This part closes the open top of a small humanoid's chest and carries both shoulder servos and the head; 20 are needed a year, for indoor use. From the centre of the chest's top rim (x sideways, y back, z up), the rim is 150 x 90 with 12 mm front corners and 2.5 mm walls at the front and sides only, its front wall is open between x ±43, and 3 mm countersunk screws at (±66, -36) and (±60.5, 41) enter posts in its corners, whose inner corners are at (±62, -32) and (±56.5, 37); the servos' 20 mm wide cases lie right under the rim from y -12.35 to 28.35, with the inward faces of their lugs at x ±59.1 and lug holes at y -16 and 32, z -5 and -15, and their 20 mm round horns turn about y -2, z -10, from x ±74.5 outward, while the head's M2.5 standoffs stand at (±24.5, -31) and (±24.5, 27). A hand presses the head with 100 N, each servo can stall at 2.35 N m about x, and a foam pad of 25 x 30 at y 10 must press on the battery 5 mm below the rim.

Plate and servo mounts can be one PLA print, made top down with the posts upright and no support. Four posts hang 20 mm down beside the servo ends. A stall puts 2.35 N m / 48 mm = 49 N on each end. It pulls at the face of a post of 12 x 7.6 mm, so 49 x 6 / 182 = 1.6 MPa of bending adds to 0.5 of tension, still little across the layers. The 12 mm also holds pilots 9 deep for the lug screws.

The plate is 3.6 mm, with 1.2 mm pockets to save weight and seat the foam pad. If the side walls alone carry the 100 N, the bending moment is 50 N x 49 mm. Across the middle pockets, where the section modulus is about 106 mm3, that is 23 MPa, against about 50 for PLA. A rib 3 mm deep joins the front posts under the head.

Bosses bring the head's holes to 5 mm of depth for 4 mm inserts. A 3 mm lip drops in behind the front wall, 0.2 mm clear, and places the lid.

CAD program (build123d, mm):

```python
"""Chest lid."""

import math
from functools import cache
from build123d import *

PLAY = 0.2  # between servo and posts, and between lip and chest; twice this round a horn
LEAD_IN = 0.4
SERVO_L, SERVO_MID, SERVO_HALF = 40.7, 10, 10
SERVO_NEAR, SERVO_FAR = SERVO_L / 2 - SERVO_MID, SERVO_L / 2 + SERVO_MID
LUG_Z = 27
LUG_PITCH = 48
NEAR_LUG = [(SERVO_MID - LUG_PITCH / 2, y) for y in (-5, 5)]
FAR_LUG = [(SERVO_MID + LUG_PITCH / 2, y) for y in (-5, 5)]
SPLINE_TOP = 42.9
HORN_T = 2.5
HORN_TOP = SPLINE_TOP + HORN_T
DISC_D = 20
PILOT = {1.7: 1.3, 2: 1.6, 2.2: 1.7, 2.9: 2.3, 3: 2.3}
CLEAR = {2: 2.4, 2.2: 2.5, 2.5: 2.9, 2.9: 3.3, 3: 3.4}
PILOT_DEPTH = 9
CHEST_HALF = 75
CHEST_FRONT = -45
CHEST_BACK = 45
CHEST_TOP = 37.5
CHEST_R = 12
WALL = 2.5
LID_T, LID_RIB, LID_POCKET, LIP_T = 3.6, 3, 1.2, 1.6
LID_SCREWS = [(s * x, y) for s in (-1, 1) for x, y in ((66, -36), (60.5, 41))]
FRONT_POST = (62, -32)
GAP_HALF = 43
PAD, PAD_Y = (25, 30, 8), 10  # soft foam under the lid, which holds the pack down
SHOULDER_X, SHOULDER_Y, SHOULDER_Z = 77.5, -2, 27.5  # the face of the pitch horn
POST_T, POST_W, POST_GUSSET = 12, 7.6, 8
HEAD_Y = -2
PI_HOLES = [(x, y) for x in (-24.5, 24.5) for y in (-29, 29)]
CUT = Mode.SUBTRACT


def at_x(x):
    """A sketch plane with coordinates (y, z); it faces +x."""
    return Plane.YZ.offset(x)


def at_y(y):
    """A sketch plane with coordinates (x, z); it faces -y."""
    return Plane.XZ.offset(-y)


def at_z(z):
    return Plane.XY.offset(z)


def span(u0, u1, v0, v1, r=0, mode=Mode.ADD):
    """A rectangle between limits, in the open sketch."""
    with Locations(((u0 + u1) / 2, (v0 + v1) / 2)):
        size = abs(u1 - u0), abs(v1 - v0)
        RectangleRounded(*size, r, mode=mode) if r else Rectangle(*size, mode=mode)


def block(x0, x1, y0, y1, z0, z1, mode=Mode.ADD):
    """A block between limits, in the open part."""
    with Locations(((x0 + x1) / 2, (y0 + y1) / 2, (z0 + z1) / 2)):
        Box(abs(x1 - x0), abs(y1 - y0), abs(z1 - z0), mode=mode)


def rounds(plane, points, d, length, mode=Mode.ADD):
    """Round bosses from a plane, along its normal if length is positive."""
    with Locations(plane.offset(length / 2)), Locations(*points):
        Cylinder(d / 2, abs(length), mode=mode)


def holes(plane, points, d, depth, mouth=0):
    """Holes from a plane, along its normal if depth is positive; mouth: the diameter of a 90 degree countersink."""
    rounds(plane, points, d, depth, CUT)
    if mouth:
        h = (mouth - d) / 2
        with Locations(plane.offset(math.copysign(h / 2, depth))), Locations(*points):
            Cone(*((mouth / 2, d / 2) if depth > 0 else (d / 2, mouth / 2)), h, mode=CUT)


def pilots(plane, points, screw, depth):
    holes(plane, points, PILOT[screw], depth)


def insert_holes(plane, points, thread, depth):
    holes(plane, points, thread + 1, depth, thread + 1.6)


def chest_outline(inset=0):
    with BuildSketch() as outline:
        span(inset - CHEST_HALF, CHEST_HALF - inset, CHEST_FRONT + inset, CHEST_BACK)
        fillet(outline.vertices().group_by(Axis.Y)[0], CHEST_R - inset)
    return outline.sketch


def about(centre, points):
    return [(centre[0] + x, centre[1] + y) for x, y in points]


SHOULDER_LUG_X = SHOULDER_X - HORN_TOP + LUG_Z
SHOULDER_LUGS = [(SHOULDER_Y + x, SHOULDER_Z + y) for x, y in NEAR_LUG + FAR_LUG]
HEAD_POSTS = about((0, HEAD_Y), PI_HOLES)


@cache
def make_chest_lid():
    """The shoulder pitch servos hang from it on four posts, and the head stands on it. Its lip drops in behind the chest's front wall and round the chest's front posts.
    The chest's top rim, zero in the brief, is z = 37.5 here."""
    with BuildPart() as lid:
        extrude(at_z(CHEST_TOP) * chest_outline(), amount=LID_T)
        chamfer(lid.edges().group_by(Axis.Z)[-1], 1)
        chamfer(lid.edges().group_by(Axis.Z)[0], 0.6)
        front, flank, heel = CHEST_FRONT + WALL + PLAY, FRONT_POST[0] - PLAY, FRONT_POST[1] + PLAY
        with BuildSketch(at_z(CHEST_TOP)):  # pockets
            for s in (-1, 1):
                span(s * 31, s * (flank - LIP_T), front + LIP_T, SHOULDER_Y - SERVO_NEAR - POST_W - 2, 3)
                span(s * 38, s * (CHEST_HALF - WALL - 2), SHOULDER_Y - SERVO_NEAR + 3, SHOULDER_Y + SERVO_FAR - 3, 3)
            span(-18, 18, front + LIP_T, SHOULDER_Y - SERVO_NEAR - POST_W - 2, 3)
            span(-18, 18, PAD_Y - PAD[1] / 2 - 3, PAD_Y + PAD[1] / 2 + 3, 3)
        extrude(amount=LID_POCKET, mode=CUT)
        with BuildSketch(at_z(CHEST_TOP)):
            for s in (-1, 1):
                span(s * GAP_HALF, s * flank, front, front + LIP_T)
                span(s * (flank - LIP_T), s * flank, front, heel + LIP_T)
                span(s * (flank - LIP_T), s * (flank + 8), heel, heel + LIP_T)
        extrude(amount=-LID_RIB)
        chamfer(lid.edges().group_by(Axis.Z)[0], LEAD_IN)
        with BuildSketch(at_y(SHOULDER_Y - SERVO_NEAR - PLAY), at_y(SHOULDER_Y + SERVO_FAR + PLAY + POST_W)):
            inner, low = SHOULDER_LUG_X - POST_T, CHEST_TOP - 2 * SERVO_HALF
            post = [(inner, low), (SHOULDER_LUG_X, low), (SHOULDER_LUG_X, CHEST_TOP), (inner - POST_GUSSET, CHEST_TOP), (inner, CHEST_TOP - POST_GUSSET)]
            for s in (-1, 1):
                Polygon(*[(s * x, z) for x, z in post[::s]], align=None)
        extrude(amount=POST_W)
        block(-inner, inner, SHOULDER_Y - SERVO_NEAR - PLAY - POST_W, SHOULDER_Y - SERVO_NEAR - PLAY, CHEST_TOP - LID_RIB, CHEST_TOP)  # a rib under the head
        rounds(at_z(CHEST_TOP), HEAD_POSTS, 8, -1.4)
        for s in (-1, 1):
            holes(at_x(s * CHEST_HALF), [(SHOULDER_Y, SHOULDER_Z)], DISC_D + 4 * PLAY, -s * WALL)
            pilots(at_x(s * SHOULDER_LUG_X), SHOULDER_LUGS, 2.9, -s * PILOT_DEPTH)
        insert_holes(at_z(CHEST_TOP + LID_T), HEAD_POSTS, 2.5, -LID_T - 1.4)
        holes(at_z(CHEST_TOP + LID_T), LID_SCREWS, CLEAR[3], -LID_T, 6)
    return lid.part


result = make_chest_lid()
```
